- The front shroud of a centrifugal fan wheel: leads air from a fixed nozzle into the blades, and ties their front ends together.
- Datum: wheel axis, and the plane of the inlet's edge.
- Nozzle: 286 mm across outside, reaching 5 mm in. Running gap 2 to 4 mm.
- Blades: six, 2 mm aluminium, curved to 210 mm radius and leaning 5 degrees. Each has four tabs 16 mm long, at radii of 167, 179, 190 and 201 mm. The outer three lag the first by 8.9, 16.8 and 24.2 degrees. The wheel turns clockwise, seen from the inlet.
- The back plate's inner face is 198 mm from the datum, and its rim 454 mm across.
- 4,000 m³/h. At 1,550 rpm each blade pulls outward with about 600 N, half of it on this part.
- 20,000 a year; too wide for the shop's 300 mm tumbling barrel.

The air arrives along the axis at about 17 m/s and has to turn outward without breaking away from the wall. The throat is 292 mm across, 3 mm clear of the nozzle all round. It stays straight for about 7 mm, so the gap is even where the nozzle enters. A bend of 45 mm radius then leads into a cone that rises 18 degrees to the rim.

The rim is 454 mm across, like the back plate's, and the passage there is 131 mm wide. Its edge is turned forward, away from the air, to stiffen the plate.

I draw it from 2 mm 5052 aluminium, which forms well and welds to the blades. The slots are pierced after drawing, straight along the axis. The tabs lean and curve, so the slots are 18 x 3.2 mm for a 16 x 2 mm tab. Inlet and rim edges get a 0.3 mm chamfer on a router, since the plate can't be tumbled.

CAD program (CadQuery, mm):

```python
"""Cover plate. z is the wheel's axis: z = 0 is the back plate's outer face, and the inlet's edge, the brief's datum, lies at z = -200."""

import math
import cadquery as cq

wheel_r, sheet, lip = 227, 2, 7
edge_break = 0.3  # on the trimmed rims and the inlet
cover_z = -133
throat_r, throat_z, inlet_z, inlet_bend = 146, -160, -200, 45
blades, blade_phase, blade_lean = 6, 51, 5
blade_centre, blade_r = (-57, -76), 210
cover_tabs, cover_slot = (-12, -4.5, 3, 11), (18, 3.2, 1)


def polar(r, angle):
    return r * math.cos(math.radians(angle)), r * math.sin(math.radians(angle))


def outline(*corners):
    """A closed outline; a third number rounds that corner."""
    points = [c[:2] for c in corners]
    plan = cq.Sketch().polygon(points + points[:1])
    for x, y, radius in (c for c in corners if len(c) == 3):
        plan = plan.vertices(cq.selectors.NearestToPointSelector((x, y, 0))).fillet(radius).reset()
    return plan


def turned(*corners):
    """An outline of (r, z), revolved about z."""
    return cq.Workplane("XZ").placeSketch(outline(*corners)).revolve(360, (0, 0, 0), (0, 1, 0))


def far_side(line, thick):
    """The other face of a sheet that lies to the right of a line of corners."""
    ways = [(cq.Vector(*b[:2]) - cq.Vector(*a[:2])).normalized() for a, b in zip(line, line[1:])]
    corners = []
    for corner, a, b in zip(line, ways[:1] + ways, ways + ways[-1:]):
        at = cq.Vector(*corner[:2]) + (a + b).cross(cq.Vector(0, 0, thick)) * (1 / (1 + a.dot(b)))
        corners.append((at.x, at.y, *(r + thick * math.copysign(1, a.cross(b).z) for r in corner[2:])))
    return corners


def pressed(line, thick):
    return turned(*far_side(line, thick), *line[::-1])


cover_line = [(throat_r, inlet_z), (throat_r, throat_z, inlet_bend), (wheel_r, cover_z, 5), (wheel_r, cover_z - lip - 1)]
blade_axis = cq.Location((*blade_centre, -sheet / 2), (0, 1, 0), -blade_lean)
cover_shell = pressed(cover_line, sheet)


def on_blade(angle, z=0):
    """The x and y of a place on the blade's arc at height z."""
    (x, y), (cos, sin) = polar(blade_r, angle), polar(1, blade_lean)
    return blade_centre[0] + (x - (z + sheet / 2) * sin) / cos, blade_centre[1] + y


def on_cover(angle, past=0):
    """The z at which the blade's outer face meets the cover plate."""
    x, y = polar(blade_r + sheet / 2, angle)
    start, end = ((blade_axis * cq.Location((x, y, z))).toTuple()[0] for z in (0, inlet_z))
    inside = cq.Edge.makeLine(cq.Vector(*start), cq.Vector(*end)).intersect(cover_shell.val())
    return max(v.Z for v in inside.Vertices()) - past


length, width, corner_r = cover_slot
slot = cq.Workplane("XY").rect(length, width).extrude(inlet_z).edges("|Z").fillet(corner_r)

result = cover_shell.faces("%PLANE").edges().chamfer(edge_break)
for a in cover_tabs:
    x, y = on_blade(a, on_cover(a, sheet))
    tab_slot = slot.rotate((0, 0, 0), (0, 0, 1), a - 90).translate((x, y, 0))
    for k in range(blades):
        result = result.cut(tab_slot.rotate((0, 0, 0), (0, 0, 1), blade_phase + k * 360 / blades))
```
